The back half of a camera barrel, 24.4 mm across and 33.1 mm long, also has to cool a video chip of 0.6 W in propeller wash at up to 50 C. Measured from the barrel's open end, beside the pitch motor's drum, the 9 mm square chip is centred at 19.9 mm, with its face 8 mm behind the axis; a soft pad 2 mm thick goes on it, to be squeezed to 1.5 mm. Two 1.4 mm screws enter from behind at 28.6 mm, 7.2 up, and 11.2 mm, 7.2 down, and clamp a frame whose back is 4.4 mm behind the axis. The front half has tongues 21.9 mm across that reach 1 mm past the seam. Stop posts on the drum, at radii of 9.7 to 10.7 mm, reach 1.5 mm into the open end and must meet a stop 15 degrees below the rear. The yearly need is 10,000.

The chip's heat has to leave through this shell, so it is metal. Die-cast A380 gives a 1.1 mm wall, bosses and a heat path in one shot. Over 1,270 mm² of outside, 0.6 W means about 16 K of rise in wash and 47 K in still air, so long runs on the ground need a test.

A pedestal 11.4 mm square rises toward the chip. Its pocket, 9.2 mm square and 0.9 mm deep, holds the pad in place, and its floor lies 1.5 mm from the chip. The pocket stays unpainted.

Two 4.8 mm bosses bear on the frame. Wells of 2.8 mm sink the screw heads, with 1.1 mm of metal under them; the 1.6 mm holes are drilled afterwards. The 22.2 mm bore takes the front half's tongues with 0.15 mm a side.

The stop is a rib inside the open end, 2 mm wide at its root. Draft is 1.5 degrees outside and 3.5 inside, where the metal shrinks onto the core. The rib's four sides have the 3.5 degrees too, since straight ones would drag in the die; over its height of some 1.4 mm, that takes about 0.1 mm a side off its tip.

CAD program (build123d, mm):

```python
"""Rear shell. Die-cast: it is the video chip's heat sink.

x runs along the barrel's axis, with the open end at x = 12.1; y points up, and z forward, so the shell lies at negative z.
"""

from math import cos, radians, sin, tan
from build123d import *

DRUM_R = 12.2  # barrel, and the drum beside it
WALL = 1.1
ROOM_R = DRUM_R - WALL
EDGE = 0.7  # chamfer at the barrel's closed end
GAP = 0.4  # between housings that turn
DRAFT = 0.6
BELL_Z = (-8, -6.4)
LIP_R = (9.7, 10.7)
STOP_W = 2
BOARD_T = 0.8
DRUM_X, PITCH_SEAT_X = 12.5, 13.1
PITCH_RIB_ANGLE = -15
BARREL_X = (-21, DRUM_X - GAP)
FRAME_Z = (-4.4, -3.3)
BULKHEAD_X = PITCH_SEAT_X + BELL_Z[0]
STACK_GAP = 3  # Hirose DF12 board-to-board plugs
VIDEO_Z = FRAME_Z[1] - STACK_GAP - BOARD_T
SCREW_HOLE_D = 1.6
SHELL_SCREWS = [(-16.5, 7.2), (0.9, -7.2)]
SHELL_BOSS_D, SHELL_BORE_D, SHELL_SCREW_Z = 4.8, 2.8, FRAME_Z[0] - 1.1
CHIP_X, CHIP_W, CHIP_T = -7.8, 9, 0.9
PAD_GAP = 1.5
PEDESTAL_W, PEDESTAL_Z = 11.4, VIDEO_Z - CHIP_T - PAD_GAP
PAD_POCKET = (CHIP_W + 0.2, 0.9)  # width and depth
CAST_DRAFT = (1.5, 3.5)  # outside, inside


def polar(radius, angle):
    return radius * cos(radians(angle)), radius * sin(radians(angle))


def outline(points, plane=Plane.XZ):
    with BuildSketch(plane) as sketch:
        Polygon(*points, align=None)
    return sketch.sketch


def discs(centres, diameter, z):
    with BuildSketch(Plane.XY.offset(z)) as sketch:
        with Locations(*centres):
            Circle(diameter / 2)
    return sketch.sketch


def on_cylinder(edge, radius):
    """Whether an edge lies on a cylinder about the barrel's axis."""
    return all(abs(Vector(0, (edge @ share).Y, (edge @ share).Z).length - radius) < 0.002 for share in (0.2, 0.5, 0.8))


def half_barrel(side, radius, far, near, edge=0, draft=DRAFT):
    """Half a cylinder along x, in front (side 1) or behind (-1), with draft on its ends."""
    reach = radius + 1
    lean = reach * tan(radians(draft))
    corner = [(far - 0.5, radius - edge - 0.5), (far + edge, radius)] if edge else [(far - 0.5, radius)]
    with BuildPart() as half:
        revolve(outline([(far - 0.5, 0), *corner, (near + 0.5, radius), (near + 0.5, 0)], Plane.XY.rotated((-90 * side, 0, 0))), Axis.X)
        extrude(outline([(far, 0), (near, 0), (near - lean, side * reach), (far + lean, side * reach)]), reach, both=True, mode=Mode.INTERSECT)
    return half.part


outside, inside = CAST_DRAFT
with BuildPart() as shell:
    with BuildSketch(Plane.XY.offset(-ROOM_R)):  # stop rib, from its root up; the cylinder below trims its tip
        with Locations((BARREL_X[1] - 0.3, polar(sum(LIP_R) / 2, PITCH_RIB_ANGLE)[1])):
            Rectangle(2.4, STOP_W, align=(Align.MAX, Align.CENTER))
    extrude(amount=3, taper=inside)
    with Locations(Rot(0, 90, 0)):
        Cylinder(LIP_R[0], 60, mode=Mode.SUBTRACT)
    extrude(discs(SHELL_SCREWS, SHELL_BOSS_D, FRAME_Z[0]), -8, taper=-inside)
    with BuildSketch(Plane.XY.offset(PEDESTAL_Z + PAD_POCKET[1])):
        with Locations((CHIP_X, 0)):
            RectangleRounded(PEDESTAL_W, PEDESTAL_W, 1.6)
    extrude(amount=-3.5, taper=-2 * inside)
    with BuildSketch(Plane.XY.offset(PEDESTAL_Z)):
        with Locations((CHIP_X, 0)):
            RectangleRounded(PAD_POCKET[0], PAD_POCKET[0], 0.6)
    extrude(amount=PAD_POCKET[1], taper=-2 * inside, mode=Mode.SUBTRACT)
    with Locations(Rot(0, 90, 0)):
        Cylinder(ROOM_R + WALL / 2, 60, mode=Mode.INTERSECT)
    add(half_barrel(-1, DRUM_R, *BARREL_X, EDGE, outside) - half_barrel(-1, ROOM_R, BARREL_X[0] + WALL, BARREL_X[1] + 2, draft=inside))
    fillet([e for e in shell.edges() if on_cylinder(e, ROOM_R) and e.bounding_box().max.Z < -1 and e.bounding_box().max.X < BULKHEAD_X], 0.5)
    extrude(discs(SHELL_SCREWS, SHELL_BORE_D, SHELL_SCREW_Z), -8, taper=-inside, mode=Mode.SUBTRACT)
    extrude(discs(SHELL_SCREWS, SCREW_HOLE_D, FRAME_Z[0]), -2, mode=Mode.SUBTRACT)

result = shell.part
```
